A camera rides beside a robot's tool and looks along it. Design its housing. Datum: the tool face and the tool's axis. The housing bolts to the side of a round aluminium module, 86 mm across, which reaches from 12 to 63 mm behind the tool face. Two M4 threads, 9 deep, lie in its flank at 23 and 44 mm behind the face, with a 7 mm cable hole at 34.

The camera weighs 95 g. Its body is 34 mm square and 50 long, behind a front plate of 46 × 58 with two 2.9 mm tapping screws 50 apart. The plate seats 48 mm ahead of the tool face, 86 mm from the axis, its long side square to the line between the two axes. The joint behind turns at 180°/s, and the pod will be knocked now and then. 60 a year, indoors.

I print this in PA12 and paint it: a rounded hollow body with a neck would need a costly mould, and 60 a year don't justify one.

The body is 58 × 66 mm and 102 high, with 3 mm side walls, 1.8 mm at the two shallow flutes in each flank, and large radii that glance off an obstacle. It is open at the front by 36 mm square, so the camera slides in with 1 mm all round. The front wall is 10 mm thick there, to give the tapping screws their full length. Above the camera some 40 mm stays free for its plug and the bend of the cable.

A 48 mm wide neck reaches to the module and is hollowed to its 86 mm curve, so the pod can't rock sideways. Two M4 × 12 screws clamp a 6 mm wall. Their heads lie inside, so two 8 mm holes in the outer wall let the driver through. The cable passes between them through a 7 mm hole.

The model, in OpenSCAD:

```openscad
// Camera pod.

$fn = 96;
eps = 0.01;

TOOL = 113;
CLEAR_4 = 4.5;  // ISO 273 clearance hole
NOSE = 50;  // of the wrist link
END_D = 86;
END_FOOT = 12;
END_TOP = TOOL - NOSE;
POD_X = -86;
POD_L = 58;
POD_W = 66;
POD_R = 23;
POD_LOW = -48;
POD_HIGH = 54;
POD_WALL = 3;
POD_FILLET = 14;
POD_FLOOR = 10;
POD_SCREWS_Z = [23, 44];
POD_CABLE_Z = 34;
CAMERA_SCREWS = 50;

x0 = POD_X - POD_L / 2;
x1 = POD_X + POD_L / 2;
saddle = -END_D / 2 - 6;

// A box between limits, its upright edges rounded by r.
module block(x0, x1, y0, y1, z0, z1, r) {
    translate([0, 0, z0])
        linear_extrude(z1 - z0)
            offset(r)
                translate([x0 + r, y0 + r])
                    square([x1 - x0 - 2 * r, y1 - y0 - 2 * r]);
}

// An upright post of radius r, its top edge rounded by f.
module post(r, h, f) {
    rotate_extrude()
        polygon(concat(
            [[0, 0], [r, 0]],
            [for (i = [0:24]) let (a = i * 90 / 24)
                [r - f + f * cos(a), h - f + f * sin(a)]],
            [[0, h]]
        ));
}

module shell() {
    hull()
        for (x = [x0 + POD_R, x1 - POD_R], y = [-1, 1])
            translate([x, y * (POD_W / 2 - POD_R), POD_LOW])
                post(POD_R, POD_HIGH - POD_LOW, POD_FILLET);
}

// A hole along X between limits.
module hole_x(d, from, to, z) {
    translate([from, 0, z])
        rotate([0, 90, 0])
            cylinder(d = d, h = to - from);
}

difference() {
    union() {
        shell();
        block(POD_X, -30, -24, 24, END_FOOT - 2, POD_HIGH - 2, 3);
    }

    cylinder(d = END_D, h = END_TOP, $fn = 192);

    block(x0 + POD_WALL, x1 - POD_WALL, POD_WALL - POD_W / 2, POD_W / 2 - POD_WALL,
          POD_LOW + POD_FLOOR, POD_SCREWS_Z[1], POD_R - POD_WALL);
    block(POD_X - 16, saddle, -17, 17, END_FOOT + 3, POD_HIGH - 4, 3);
    block(POD_X - 18, POD_X + 18, -18, 18, POD_LOW - eps, POD_LOW + POD_FLOOR + eps, 6);

    // the flutes in its flanks
    for (y = [-1, 1], x = [-5, 6])
        translate([POD_X + x, y * (POD_W / 2 + 1.3), POD_LOW - eps])
            cylinder(d = 5, h = 4 - POD_LOW + eps);

    for (z = POD_SCREWS_Z) {
        hole_x(CLEAR_4, saddle - eps, saddle + 8, z);
        hole_x(8, x0 - 1, x0 + 13 + eps, z);  // for the driver
    }
    hole_x(7, saddle - eps, saddle + 8, POD_CABLE_Z);

    for (y = [-1, 1])
        translate([POD_X, y * CAMERA_SCREWS / 2, POD_LOW - eps])
            cylinder(d = 2.3, h = POD_FLOOR + 2 * eps);
}
```
